Needed: 5,000 covers a year for the upright motor on a bench slide. Sizes in mm, from the middle of the mount's flat seat.

- Seat 64 x 62. Inside it a spigot, 60.3 x 58.3 with corners of radius 3.15, stands 5.5 high.
- In both long sides the spigot has a groove 22 long, from z 0.3 to 2.8, its floor 28.8 from the middle. The edge above it stands at 29.6.
- Motor 56.4 square, its axis at x -1, up to z 85.5. An encoder housing on it, 42 x 35, reaches z 96.3.
- Wires run down behind the motor as far out as x 29.
- A rubber grommet in the rear wall stands 0.3 above the seat and must be pressed down.
- Top no higher than z 115.
- The motor gives off up to 9 W.
- Users take the cover off with hand tools; it must not rattle.

A deep, light shell with its own catches is a moulding, here in PC-ABS, which is tough enough to flex. The walls are 1.6 mm and lean 0.6° to leave the mould. At 99.5 mm high, the shell clears the encoder housing by 1.6 mm.

The shell stands 0.25 mm off the spigot all round. For this its outside corners have a radius of 5 mm, which makes the inside 3.4 mm, around the spigot's 3.15 mm. With 5.6 mm outside, the inside corners, of radius 4 mm, would touch the spigot's, and a little extra shrinkage would keep the shell off its seat. The lean narrows the outside corners to a radius of 3.96 mm at the top, so the top edge's radius is 3.8 mm.

Two slits, 16 mm high, free a tab in each long side. Inside each tab a barb, 20 mm long and 0.3 mm high, snaps into the mount's groove. It rides 0.5 mm over the edge; with about 14 mm of free length the strain is 1.5 x 1.6 x 0.5 / 14² = 0.6%, which the material bears. Once home, the mount still bends each tab out by 0.2 mm, which takes up the side play. The barbs leave up to 0.25 mm of lift, so the squeeze on the grommet has to be tested. The catch face leans only 15°, so the barb can't strip off the mould's core: it locks once friction passes tan 15° = 0.27, and PC-ABS on steel has about 0.5. The mould needs a lifter behind each barb, which moves in by at least 0.5 mm. The barbs lock in the mount's groove in the same way, so the cover can't simply be pulled off: a thin hook, put through the slits above the spigot, must draw each tab out by another 0.3 mm, and this has to be tried.

Air enters by the slits and leaves by a 5 mm hole in the top. This draught carries off only about 0.2 W. The rest of the 9 W goes into the mount and through the shell, whose 0.027 m² at about 10 W/m²K would stand 9 / 0.27 = 33 °C above the room if it took it all, which PC-ABS bears.

CAD program (CadQuery, mm):

```python
"""Motor cover."""

import math
import cadquery as cq

SEAT_Z = 28.5  # the mount's seat, above the slide's base; the cover itself is drawn with its seat at z = 0
MOUNT_FRONT, MOUNT_REAR = 31, 33  # from the motor's axis
DRAFT_RESIN = 0.6
MOUNT_W, MOUNT_R = 62, 5
COVER_TOP = 128  # above the slide's base
COVER_WALL = 1.6
COVER_EDGE = 3.8  # stays under the corners' radius at the top, which the draft narrows
TAB_W, SLIT_H, SLIT_W = 27, 16, (1.4, 1)  # two slits in each side let the skirt spring over its spigot
BARB_L, BARB_H, BARB_Z, BARB_LEAN = 20, 0.3, (1.2, 2, 2.55), 15  # inside each tab; where its lead-in starts and ends and its catch begins; the catch's lean
VENT_D = 5  # in the cover's top; air enters by the slits


def slope(angle):
    return math.tan(math.radians(angle))


MOUNT_L = MOUNT_FRONT + MOUNT_REAR
COVER_IN = MOUNT_W / 2 - COVER_WALL
COVER_H = COVER_TOP - SEAT_Z


def cover_body(wall):
    """The cover's outside, or, with its wall, the room in it."""
    outline = cq.Sketch().rect(MOUNT_L - 2 * wall, MOUNT_W - 2 * wall).vertices().fillet(MOUNT_R - wall)
    return (
        cq.Workplane("XY")
        .placeSketch(outline)
        .extrude(COVER_H - wall, taper=DRAFT_RESIN)
        .faces(">Z")
        .edges()
        .fillet(COVER_EDGE - wall)
    )


def cover_slits():
    return (
        cq.Workplane("XZ")
        .center(TAB_W / 2, 0)
        .polyline([(-SLIT_W[0] / 2, 0), (SLIT_W[0] / 2, 0), (SLIT_W[1] / 2, SLIT_H), (-SLIT_W[1] / 2, SLIT_H)])
        .close()
        .extrude(MOUNT_W, both=True)
        .mirror("YZ", union=True)
    )


start, tip, catch = BARB_Z
barbs = (
    cq.Workplane("YZ")
    .polyline([
        (COVER_IN, start),
        (COVER_IN, catch + BARB_H * slope(BARB_LEAN)),
        (COVER_IN - BARB_H, catch),
        (COVER_IN - BARB_H, tip),
    ])
    .close()
    .extrude(BARB_L / 2, both=True)
    .mirror("XZ", union=True)
)

cover = (
    cover_body(0)
    .cut(cover_body(COVER_WALL))
    .cut(cover_slits())
    .union(barbs)
    .faces(">Z")
    .workplane(origin=(0, 0, 0))
    .hole(VENT_D)
)

result = cover
```
